This part holds the upright swing axis of a wearable lifting arm on a flat carriage plate. The datum is the axis, with z = 0 at the housing's foot. The plate's face lies 16.5 mm from the axis. To one side of it, the plate has M5 threads at 41 and 54 mm from the axis, at z = 8 and 62 mm, and 4 mm dowel seats at 48 mm: a round hole at z = 24 mm, and at z = 46 mm an upright slot, 6 mm long, that only sets the housing plumb. Two shielded bearings, 12 × 28 × 8 mm, are centred at z = 6 and 64 mm. Parts that swing with the arm pass at z = −2 and z = 72 mm. The worst push loads the lower bearing with 2.9 kN and the upper with 1.6 kN, both radial. Five a year; keep it light.

Both bearing seats and the mounting face must agree, so I mill one block of 6061, 70 mm tall, which leaves 2 mm to the swinging parts at each end.

The body round the axis has a radius of 16.5 mm, just reaching the plate, with about 2.5 mm of wall outside the bearings. Seat pressure is 2900 N / (28 × 8) = 12.9 MPa, which is low. The seats are 10 mm deep and stop at shoulders left by a 26 mm through bore. They are 0.04 mm over size, so the bearings are bonded with the shaft in place and line themselves up, although the seats are cut from opposite ends.

A 6 mm flange reaches sideways for four M5 screws and two dowels. The body tapers into it, with an 8.5 mm corner that a long cutter can reach. An 11 mm hole down the thick part saves weight. Two 5 mm cross holes enter from the back.

The model, in build123d:

```python
"""Hip housing."""

import math
from build123d import *

def polar(radius, degrees):
    return Vector(radius * math.cos(math.radians(degrees)), radius * math.sin(math.radians(degrees)))


Y = Vector(0, 1, 0)
Z = Vector(0, 0, 1)
SIDES = (1, -1)
CLEAR = {3: 3.4, 4: 4.5, 5: 5.5, 6: 6.6}
SLIP = 0.04
DOWEL_D = 4
RAIL_BAR = 20
RAIL_BAR_Y = 71
GUIDE_H = 16
PLATE_T = {1: 6, -1: 4}
PLATE_FRONT = RAIL_BAR_Y - RAIL_BAR / 2 - GUIDE_H
PLATE_REAR = {side: PLATE_FRONT - PLATE_T[side] for side in SIDES}
BOX = 45
BOX_Y = PLATE_FRONT - BOX / 2  # the swing axis lies in this plane
HIP_Y = BOX_Y
HIP_H = 70
HIP_R, HIP_BODY, HIP_FLANGE, HIP_FLANGE_T = PLATE_REAR[1] - HIP_Y, 34, 60, 6
HIP_SCREWS = [(x, z) for x in (-54, -41) for z in (8, 62)]
HIP_DOWELS = [(-48, 24), (-48, 46)]
HIP_HOLES, HIP_HOLE_D, HIP_CORE, HIP_CORE_D = (54, 38), 5, (-20.5, 8), 11  # two holes in its back; the core hole lightens it
HIP_BEARING, HIP_RECESS, HIP_BORE = (12, 28, 8), 2, 26  # two 6001 against shoulders, bonded with the shaft in place so that they run in line
HIP_SEAT_D = HIP_BEARING[1] + SLIP


def holes(points, diameter):
    with Locations(*[tuple(p) for p in points]):
        Circle(diameter / 2, mode=Mode.SUBTRACT)


def drill(at, way, diameter, depth, mode=Mode.SUBTRACT):
    with Locations(Plane(tuple(at), z_dir=way)):
        Cylinder(diameter / 2, depth, align=(Align.CENTER, Align.CENTER, Align.MIN), mode=mode)


def cone(at, way, diameter, depth):
    with Locations(Plane(tuple(at), z_dir=way)):
        Cone(diameter / 2, 0, depth, align=(Align.CENTER, Align.CENTER, Align.MIN), mode=Mode.SUBTRACT)


def lead_in(at, way, diameter, size=0.4):
    cone(at, way, diameter + 2 * size, diameter / 2 + size)


flange, seat = HIP_R - HIP_FLANGE_T, HIP_RECESS + HIP_BEARING[2]
heel = Vector(-HIP_BODY, flange)
tangent = polar(HIP_R, math.degrees(math.atan2(heel.Y, heel.X) + math.acos(HIP_R / heel.length)))
with BuildPart() as p:
    with BuildSketch() as plan:
        Circle(HIP_R)
        Polygon((0, HIP_R), (-HIP_FLANGE, HIP_R), (-HIP_FLANGE, flange), heel, tangent, (0, 0), align=None)
        fillet(plan.vertices().sort_by_distance(heel)[0], 8.5)
        Circle(HIP_BORE / 2, mode=Mode.SUBTRACT)
        holes([HIP_CORE], HIP_CORE_D)
    extrude(amount=HIP_H)
    for z in HIP_HOLES:
        drill(Z * z, -Y, HIP_HOLE_D, HIP_R)
    for end, way in ((Z * 0, Z), (Z * HIP_H, -Z)):
        drill(end, way, HIP_SEAT_D, seat)
        lead_in(end, way, HIP_SEAT_D)
    for points, diameter in ((HIP_SCREWS, CLEAR[5]), (HIP_DOWELS, DOWEL_D)):
        for x, z in points:
            drill((x, HIP_R, z), -Y, diameter, HIP_FLANGE_T)

result = p.part
```
